- Keeps a hollow-shaft reducer from turning with the axle it rides on, inside a cargo carrier's hull. Datum: the axle.
- Reducer face: a spigot 95 mm across and 3 mm high, and four M8 tapped holes on a 115 mm circle, at 45° to the line toward the anchor. Its round boss is 140 mm across.
- Anchor: an M10 screw in a frame plate, 145 mm from the axle. It holds a rubber-steel bush 24.06 mm in outside diameter, which must be a tight fit in the arm.
- The frame plate's face is 18.5 mm from the reducer's, and screw heads must fit in that gap too.
- Peak torque 350 N m, in both directions, with frequent reversals.
- Slightly damp, dusty, warm. 240 needed a year.

At 145 mm the anchor sees 350 / 0.145 = 2.4 kN. A flat plate takes that in its own plane, where it is stiff. Beside the reducer's boss the arm is about 100 mm wide, and 5 mm of S235 bends to only some 22 MPa. With 8 mm screw heads on top, 5.5 mm remains to the frame plate.

The outline is a 140 mm disc that matches the boss, joined by straight tangents to a 46 mm eye. A 95.4 mm bore centres the arm on the spigot, but a round spigot takes no torque: the grip of the four M8 screws in their 9 mm holes must. On their 57.5 mm radius 350 N m is 1.5 kN a screw, and with each one's 0.6 kN share of the anchor's force the worst sees 2.0 kN. A class 8.8 screw tightened to 25 N m clamps with about 17 kN, which at a friction of 0.15 holds some 2.5 kN. That needs dry faces without paint between arm and reducer.

The laser cuts everything. The eye is then reamed to 24 mm, because a laser edge is too rough and tapered to hold a pressed bush under reversing load.

The part in build123d (millimetres):

```python
"""Torque arm."""

import math
from build123d import *

CLEAR = {3: 3.4, 4: 4.5, 5: 5.5, 6: 6.6, 8: 9, 10: 11, 12: 13.5, 16: 17}  # clearance holes
REDUCER_SPIGOT = 95
REDUCER_BOLTS = 115
ARM_L, ARM_T, ARM_RING, ARM_EYE, ARM_BUSH_D = 145, 5, 140, 46, 24


def polar(radius, degrees):
    return Vector(radius * math.cos(math.radians(degrees)), radius * math.sin(math.radians(degrees)))


ARM_SCREWS = [polar(REDUCER_BOLTS / 2, 45 + 90 * k) for k in range(4)]

flank = math.degrees(math.acos((ARM_RING - ARM_EYE) / 2 / ARM_L))
with BuildPart() as arm:
    with BuildSketch():
        Circle(ARM_RING / 2)
        Polygon(polar(ARM_RING / 2, -flank), polar(ARM_EYE / 2, -flank) + (ARM_L, 0), polar(ARM_EYE / 2, flank) + (ARM_L, 0), polar(ARM_RING / 2, flank), align=None)
        with Locations((ARM_L, 0)):
            Circle(ARM_EYE / 2)
            Circle(ARM_BUSH_D / 2, mode=Mode.SUBTRACT)
        Circle(REDUCER_SPIGOT / 2 + 0.2, mode=Mode.SUBTRACT)  # on the size 75 reducer's spigot
        with Locations(*ARM_SCREWS):
            Circle(CLEAR[8] / 2, mode=Mode.SUBTRACT)
    extrude(amount=ARM_T / 2, both=True)

result = arm.part
```
